Behind a robot cart's chassis, two legs hold up the rear of a rack for grape tubs. Each stands against the chassis' rear member, which has 8.2 mm slots for M8 nuts at 19.05 and 57.15 mm above its lower edge. The rack's support is a 38.1 mm square block, whose underside is 152.4 mm above that edge; it has an 8.2 mm slot below, with 4 mm lips, and a 7 mm key hole from above. Rack and trial load come to 145 kg on four supports, so a 2 g bump puts about 710 N on one leg, downward at the front edge of its top. The leg stands outdoors. The workshop needs four a year.

This is a short post, bolted at its side below and carrying a block on its top. A 152.4 mm length of 38.1 mm square T-slot profile, aluminium 6063-T6, does both and is as wide as the block.

Two 9 mm holes go through it at 19.05 and 57.15 mm from the foot, on the rear member's slots. Using both slots steadies the leg against tilting sideways. The nuts can slide along their slots, so friction holds it either way, but two screws 38.1 mm apart give that friction a far longer lever than the head of a single one. The screws pass the full 38.1 mm depth, so the leg is clamped across its whole section.

Only the upper end is tapped: M8, 25 mm deep, in the core. The screw's head lies in the block's slot and is turned through the key hole. The 710 N comes down on the front edge of the sawn end, and the screw keeps the block from tipping. At this length the leg fits the tumbler, which breaks its outer edges before anodising.

The model, in CadQuery:

```python
"""Rack leg."""

import cadquery as cq

# 15 series
U = 38.1
slot, lip, room = 8.2, 4, 20
shoulder, depth = 6.2, 12.3
core, thread, end_screw = 6.8, 8, 25
PROFILE_R = 3
LINE_W, LINE_DEPTH = 2.4, 0.25  # the fine lines beside each slot of the 15 series
CORNER_VOID, CORNER_VOID_AT = 5, 14.4  # hollows of the 15 series
CLEAR = 9
length = 4 * U
holes = (U / 2, 1.5 * U)

half = U / 2
floor = room / 2 - (depth - shoulder)
line = 0.3 * U

# One side's slot and fine lines
side = [
    (half + 1, slot / 2),
    (half - lip, slot / 2),
    (half - lip, room / 2),
    (half - shoulder, room / 2),
    (half - depth, floor),
]
grooves = cq.Workplane("XY").polyline(side + [(x, -y) for x, y in side[::-1]]).close()
for v in (-line, line):
    grooves = grooves.polyline(
        [
            (half - LINE_DEPTH, v),
            (half + LINE_DEPTH, v - LINE_W),
            (half + LINE_DEPTH, v + LINE_W),
        ]
    ).close()
grooves = grooves.extrude(length)

corner_voids = (
    cq.Workplane("XY")
    .rarray(2 * CORNER_VOID_AT, 2 * CORNER_VOID_AT, 2, 2)
    .rect(CORNER_VOID, CORNER_VOID)
    .extrude(length)
    .edges("|Z")
    .fillet(1)
)

# Extruded profile
part = (
    cq.Workplane("XY")
    .rect(U, U)
    .extrude(length)
    .edges("|Z")
    .fillet(PROFILE_R)
    .cut(cq.Workplane("XY").circle(core / 2).extrude(length))
    .cut(corner_voids)
)
for angle in (0, 90, 180, 270):
    part = part.cut(grooves.rotate((0, 0, 0), (0, 0, 1), angle))

# Holes across the profile
cross_holes = (
    cq.Workplane("YZ")
    .pushPoints([(0, z) for z in holes])
    .circle(CLEAR / 2)
    .extrude(U / 2, both=True)
)

# Tapped core at the top end
end_thread = (
    cq.Workplane("XY", origin=(0, 0, length - end_screw))
    .circle(thread / 2)
    .extrude(end_screw)
)

result = part.cut(cross_holes).cut(end_thread)
```
